In a terminal crimping applicator, two crimpers rise side by side after each stroke, and a crimped terminal sometimes clings to them. This fixed part must knock it out.

Positions are from the strip's centre line and the track surface.
- The crimpers pass in front of and behind the part, 1.58 mm apart face to face.
- It is clamped between two anvils in a channel 32 mm wide, whose floor is 30 mm below the track. The anvils' shoulders are 9.5 mm below the track.
- Two M5 clamping screws pass through at 10.5 mm left and right, 16.5 mm below the track.
- The incoming strip is 4.6 mm wide, with wings 4.2 mm high, and must pass freely.
- A spacer between the crimpers comes down to 11.9 mm above the track at its lowest.
- Up to 120 strokes a minute, dry workshop.
- 600 a year.

The part has to live in a 1.58 mm gap between moving blades, so it is flat sheet, 1 mm thick. That leaves 0.29 mm on each side. Stainless spring steel 301 lets the finger flex and return when it catches a terminal. The outline is laser-cut and tumbled; nothing is bent.

A wide foot, 31.6 mm across, fills the channel up to the anvils' shoulders and takes both screws in 5.8 mm holes. From it a post 4 mm wide rises on the left, its inner edge 3.2 mm from the centre line, so the 4.6 mm strip passes with 0.9 mm to spare.

The finger reaches from the post across the centre line to 2.5 mm on the right. Its underside is 4.8 mm above the track, 0.6 mm over the open wings. It is 5.2 mm deep, which puts its top at 10 mm, still 1.9 mm below the spacer at its lowest. A 4.5 mm hole in the foot serves to pull the part out of the channel.

CAD program (CadQuery, mm):

```python
"""Stripper. Stands between the crimpers; its finger knocks out a terminal that clings to them.

x = 0 is the strip's centre line; z = 0 lies 37 mm below the track surface, 7 mm below the channel's floor.
"""

import cadquery as cq

GROUND_FIT = 0.03
BARREL_H = 4.2
LOOSE = 5.8
BASE_T = 7
WAY_X = 16
STRIP_Z = 37
SHOULDER_Z = 27.5
DIE_W = 2 * WAY_X - GROUND_FIT
STRIPPER_T = 1
DIE_SCREWS, PULL_HOLE_Z, PULL_HOLE_D = [(x, 20.5) for x in (-10.5, 10.5)], 13, 4.5
LIP_UNDER = STRIP_Z + BARREL_H + 0.6

half, leg, tip, top = DIE_W / 2 - 0.2, (-7.2, -3.2), 2.5, 47

# x, z and the radius that rounds the corner
corners = [
    (-half, BASE_T, 1), (half, BASE_T, 1), (half, SHOULDER_Z, 1), (leg[1], SHOULDER_Z, 1), (leg[1], LIP_UNDER, 1),
    (tip, LIP_UNDER, 1), (tip, top, 3), (leg[0], top, 3), (leg[0], SHOULDER_Z, 2), (-half, SHOULDER_Z, 1),
]

p = cq.Workplane("XZ").polyline([c[:2] for c in corners]).close().extrude(-STRIPPER_T)
for x, z, r in corners:
    p = p.edges(cq.selectors.NearestToPointSelector((x, STRIPPER_T / 2, z))).fillet(r)

result = (
    p.copyWorkplane(cq.Workplane("XZ"))
    .pushPoints(DIE_SCREWS)
    .hole(LOOSE)
    .pushPoints([(0, PULL_HOLE_Z)])
    .hole(PULL_HOLE_D)
)
```
